Each of the two opening springs of a circuit breaker needs a fixed lower end, and the same part has to clamp a mechanism plate to the beam behind it. The plate is 4 thick with a hole of 8.4, the beam has an M8 thread 18 deep, and a spring washer 2 thick goes under the part. The spring stands square to the part's axis, its line 23.3 outside the plate's outer face; its hook is of 2.8 wire and pulls with up to 240 N each time the breaker closes. At two a breaker, 1,200 are needed a year.

A screw and a spring post share one axis here, so one turned piece does both jobs. It is made from 14 hexagon bar in free-cutting steel, which leaves the spanner flats as they come, and is zinc-plated.

The M8 end is 18 long. Washer and plate take 6 of it, and 12, or one and a half diameters, engage in the beam without reaching the bottom of the thread.

The hook's groove is centred 21.3 from the seat, which with the 2 washer puts the spring on its line. It is 3 wide for the 2.8 wire and 6 across its root, and a collar 2.5 long keeps the hook on.

The hexagon is 12 long, so only 9.3 of the round 8 stem stands between it and the hook. There 240 N x 9.3 mm bends the stem with 44 MPa.

The model, in CadQuery:

```python
"""Spring anchor. Takes the hook of an opening spring, and screws a mechanism plate to the buffer beam."""

import math

import cadquery as cq

LOCK_WASHER = {4: (7.6, 0.9), 5: (9.2, 1.2), 6: (11.8, 1.6), 8: (14.8, 2), 10: (18.1, 2.2)}  # DIN 127: outside, thickness
LOCK = {d: t for d, (_, t) in LOCK_WASHER.items()}
MECH_HALF = 45
MECH_T = 4
POST_D = 8
SPRING_X = 72.3
POST_ROOT = 6
POST_TIP = 4
BEAM_THREAD = 18


def hexagon(flats, high):
    return cq.Workplane("XY").polygon(6, flats / math.cos(math.pi / 6)).extrude(high)


def shaft(d, start, end, lead=0.5):
    return (
        cq.Workplane("XY", origin=(0, 0, start))
        .circle(d / 2)
        .extrude(end - start)
        .faces("<Z or >Z")
        .edges()
        .chamfer(lead)
    )


def groove(d, root, start, end):
    return cq.Workplane("XY", origin=(0, 0, start)).circle(d).circle(root / 2).extrude(end - start)


hook = SPRING_X - MECH_HALF - MECH_T - LOCK[8]

result = (
    shaft(POST_D, -BEAM_THREAD, hook + POST_TIP)
    .union(hexagon(14, 12))
    .cut(groove(POST_D, POST_ROOT, hook - 1.5, hook + 1.5))
)
```
